An upright servo motor on a travelling carriage stands under a sheet hood that is lowered over it and lifted off for service. Design the hood's side on the plug side.

Measure across from the motor's axis and up from the top of the casting it stands on. The hood's two end walls are 184 apart, centred on the axis, and this side closes the gap between them. The roof's underside is at 290.5. The casting's flat side face continues below its top, with M6 threads at ±62 across and 14 below the top; the hood is screwed on there. The motor's two sockets are at ±24 across and 132 up. They stand 11 mm proud of the casting's face, and their plugs are up to 30 across.

It only keeps off chips, dust and hands. 300 a year.

Nothing loads this side but handling, so 1.5 mm DC01 sheet is enough. It is laser cut flat, needs no bend, and is painted with the hood.

It is 184 wide to fit between the end walls, to which it is welded. From the roof it runs down to 28 mm below the casting's top, so it laps over the casting and takes the two M6 screws in 6.6 mm holes.

The sockets stand out past the sheet, so a closed window would stop the hood from going on or off. The opening is therefore a slot from the lower edge, 88 wide, ending 24 mm above the socket centres with 12 mm corner radii. That leaves 20 mm from each socket's centre to the slot's edge, enough for a plug of 30. Two legs 48 wide remain beside it and carry the screws. Under the plugs, though, the slot leaves an opening 88 wide and 117 high above the casting, where chips and hands reach the motor. This side can't close it and still pass the sockets, so the hood's designer is asked for a loose plate over the slot, as a piece of its own: of the same sheet, 150 wide and 140 high, with 6.6 mm holes for the same two screws, 14 above its lower edge. Without that plate the hood doesn't keep hands out. It laps 31 over each leg and ends 112 above the casting's top. Round plugs of 30 that leaves gaps of 5 below, 9 above and 18 between them, too little for a hand. Through both sheets, M6 screws 12 long still reach 9 into the casting. The plate comes off with them before the hood is lifted, as it would catch under the sockets. The cut edges are broken by 0.3, since people reach in for the plugs.

CAD program (build123d, mm):

```python
"""Hood side, drawn flat: x runs across, with the motor's axis at x = -678; y runs up, with the casting's top at y = 360; z = 0 lies on the casting's side face."""

import math
from collections import namedtuple
from build123d import *

BASE_HEIGHT = 400
BRUSHED_EDGE = 0.3
CLEAR = {3: 3.4, 4: 4.5, 5: 5.5, 6: 6.6, 8: 9, 10: 11, 12: 13.5, 16: 17.5, 24: 28}
CENTRE = (0, 0)
BACKLASH = 0.12  # off each gear's teeth
Gear = namedtuple("Gear", "module teeth shift start end backlash helix", defaults=(0,))


def polar(radius, angle, about=CENTRE):
    return about[0] + radius * math.cos(math.radians(angle)), about[1] + radius * math.sin(math.radians(angle))


def grid(firsts, seconds):
    return [(a, b) for a in firsts for b in seconds]


def xyz(axis, at, level):
    return {"x": (level, at[0], at[1]), "y": (at[0], level, at[1]), "z": (at[0], at[1], level)}[axis[-1]]


def sense(side):
    return -1 if side[0] == "-" else 1


def seat(side, at, level, turn=0):
    """A place on a face, with z pointing out of it."""
    return Location(Plane(xyz(side, at, level), xyz(side, (1, 0), 0), xyz(side, CENTRE, sense(side)))) * Rot(0, 0, turn)


def corners(points):
    """An outline from its corners (a, b) or (a, b, radius), as the circles that it wraps."""
    circles = []
    for before, here, after in zip([points[-1], *points], points, [*points[1:], points[0]]):
        corner, radius = Vector(*here[:2]), here[2] if len(here) > 2 else 0
        back, on = (Vector(*before[:2]) - corner).normalized(), (Vector(*after[:2]) - corner).normalized()
        turn = on.cross(back).Z
        centre = corner + (back + on) * (radius / abs(turn)) if radius else corner
        circles.append((centre.X, centre.Y, math.copysign(radius, turn)))
    return circles


def box(a0, a1, b0, b1, radius=0):
    return corners([(a0, b0, radius), (a1, b0, radius), (a1, b1, radius), (a0, b1, radius)])


def sketch(outline, place):
    """The face inside a belt of lines and arcs round circles (a, b, radius); a negative radius is a hollow corner."""
    pairs = list(zip(outline, [*outline[1:], outline[0]]))
    normals = [math.degrees(math.atan2(q[1] - p[1], q[0] - p[0]) - math.acos((p[2] - q[2]) / math.dist(p[:2], q[:2]))) for p, q in pairs]
    edges = []
    for (p, q), arrive, leave in zip(pairs, [normals[-1], *normals], normals):
        if p[2]:
            sweep_angle = (leave - arrive) % 360 - (360 if p[2] < 0 else 0)
            edges.append(Edge.make_three_point_arc(*(place(polar(p[2], arrive + sweep_angle * k / 2, p)) for k in range(3))))
        edges.append(Edge.make_line(place(polar(p[2], leave, p)), place(polar(q[2], leave, q))))
    return Face(Wire(edges))


def section(axis, outline, level):
    return sketch(outline, lambda at: xyz(axis, at, level))


def prism(axis, outline, start, end, mode=Mode.ADD):
    return extrude(section(axis, outline, start), abs(end - start), dir=xyz(axis, CENTRE, math.copysign(1, end - start)), mode=mode)


def rounds(axis, d, start, end, places=(CENTRE,), mode=Mode.ADD):
    with Locations(*(seat("+" + axis[-1], at, (start + end) / 2) for at in places)):
        Cylinder(d / 2, abs(end - start), mode=mode)


def slant(gear):
    """How much longer a size is round a helical gear than square to its teeth."""
    return 1 / math.cos(math.radians(gear.helix))


def pitch_circle(gear):
    return gear.module * gear.teeth * slant(gear)


Servo = namedtuple("Servo", "name side length flat circle screw flange pilot shaft reach key centre sockets kg rating")  # key: from and to; centre: the thread in the shaft's end
LARGE = Servo("Large motor", 176, 265, 54, 200, 10, 18, 130, 32, 55, (-52, -16), 12, 110, 27, "5.5 kW, 35 N m, 75 N m peak, 4000 rpm at most")
MODULE = 1000
RACK_LINE = 500
RACK_MODULE, RACK_TEETH = 4, 75  # the standard helical rack: at 19.53 degrees, module 4 gives just 75 teeth to a length of 1 m, with a screw every 125
RACK_PITCH = MODULE / RACK_TEETH
RACK_HELIX = math.degrees(math.acos(math.pi * RACK_MODULE / RACK_PITCH))
TRACK_GEAR, FELT_GEAR = (Gear(RACK_MODULE, teeth, 0, 0, width, BACKLASH, -RACK_HELIX) for teeth, width in ((24, 38), (18, 30)))  # left-handed; the drive's pinion runs 320 a turn
DRIVE_AT = (RACK_LINE + pitch_circle(TRACK_GEAR) / 2, -678)
TABLE_UNDER = BASE_HEIGHT - 40
TOWER = (460, 644, -770, -586)
DRIVE_UNDER = 185
TRACK_MOTOR_FACE = 382
TOWER_TOP = 652
HOOD_SHEET, HOOD_SCREWS = 1.5, grid((-740, -616), [TABLE_UNDER - 14])
HOOD_LOW = TABLE_UNDER - 28


def hood_side_blank():
    with BuildPart() as side:
        prism("z", box(*TOWER[2:], HOOD_LOW, TOWER_TOP - HOOD_SHEET), 0, HOOD_SHEET)
        prism("z", box(DRIVE_AT[1] - 44, DRIVE_AT[1] + 44, DRIVE_UNDER, TRACK_MOTOR_FACE + LARGE.sockets + 24, 12), 0, HOOD_SHEET, Mode.SUBTRACT)
        rounds("z", CLEAR[6], 0, HOOD_SHEET, HOOD_SCREWS, Mode.SUBTRACT)
    return side.part


blank = hood_side_blank()
sheet = HOOD_SHEET

with BuildPart() as piece:
    add(blank)
    cut_faces = [face for face in piece.faces() if 2 * face.area < sheet * face.outer_wire().length]
    chamfer([edge for edge in piece.edges() if not edge.is_closed and sum(edge in face.edges() for face in cut_faces) == 1], BRUSHED_EDGE)

result = piece.part
```
